This piece holds a lock's handle shut. Datum: spindle axis x = 0, door face z = 0, all on the centre plane. The parked handle has a 3 mm cross pin at x = −74, z = 15.3, which leaves along +z and must snap back in without a key. The worst pull on it is 193 N.

The piece slides along x in a housing guide between z = 3.95 and 9.65, and stands up through a slot from x = −86.5 to −75.5 that narrows to 2.4 mm at z = 16.5. The handle's hollow leaves room up to z = 24.4. To release, a plate at z = 4.2 to 5.7 pushes the piece's end face at x = −65.5 by 4.2 mm toward −x. A 5 N coil spring, 4 mm inside, returns it from a wall at x = −105. Shocks of 50 g must not release it. 60,000 a year.

Low mass decides this part: at 50 g the 5 N spring can hold about 10 g. A flat blank 1.9 mm thick weighs 3.5 g and needs only 1.7 N. It passes the 2.4 mm slot with play. C45 is blanked in one stroke, hardened because the pin rubs on it at each closing, and zinc plated.

The hook's nose reaches 1.3 mm past the pin's centre, an overlap of 2.8 mm; a 4.2 mm stroke clears the parked pin by 1.4 mm. The stem is 6 mm wide. At 193 N, acting 4.9 mm off its middle, it sees 83 MPa in bending and 17 MPa in tension. The foot, 25.5 mm long, runs out both ways from the stem, so its top bears on the guide's roof on both sides.

Above the nose a ramp, 29° off the pin's path, lets the closing handle push the hook aside. A 3 mm tang centres the spring.

CAD program (CadQuery, mm):

```python
"""Catch. Light enough for its spring to hold it against a knock; the handle snaps in over it without the key."""

import cadquery as cq
from math import radians, tan

PIN_D = 3
CATCH_T = 1.9
CATCH_Z = 4.2
FOOT_X = (-91, -65.5)
FOOT_H = 5.2
TANG = (4, 3)
CATCH_PIN = (-74, 15.3)
BITE = 1.3
STEM_W = 6
HOOK_TOP = 24
RAMP = 29
NOSE_X, STEM_X = CATCH_PIN[0] + BITE, CATCH_PIN[0] - PIN_D / 2 - 0.4
SPRING_Z = CATCH_Z + FOOT_H / 2


def mirrored(corners):
    """Corners (x, y, radius) and their images across the x axis."""
    return corners + [(x, -y, radius) for x, y, radius in corners[::-1]]


def catch_corners():
    """Outline (x, z, radius) of the catch: a foot with a tang for the spring, and a hook with a ramp."""
    (tail, toe), back, top, under = FOOT_X, STEM_X - STEM_W, CATCH_Z + FOOT_H, CATCH_PIN[1] + PIN_D / 2 + 0.2
    tang = [(x, SPRING_Z + y, r) for x, y, r in mirrored([(tail, TANG[1] / 2, 0.3), (tail - TANG[0], TANG[1] / 2, 0.8)])]
    peak = NOSE_X - (HOOK_TOP - under - 0.6) * tan(radians(RAMP))
    hook = [(STEM_X, under, 0.5), (NOSE_X, under, 0.3), (NOSE_X, under + 0.6, 0.8), (peak, HOOK_TOP, 0.8), (back, HOOK_TOP - 2.5, 1)]
    return [(tail, CATCH_Z, 0.3), (toe, CATCH_Z, 0.3), (toe, top, 1), (STEM_X, top, 0.3), *hook, (back, top, 0.3), (tail, top, 0.3), *tang]


corners = catch_corners()
catch = cq.Workplane("XZ").polyline([c[:2] for c in corners]).close().extrude(CATCH_T / 2, both=True)
for x, z, radius in corners:
    catch = catch.edges("|Y").edges(cq.selectors.NearestToPointSelector((x, 0, z))).fillet(radius)

result = catch
```
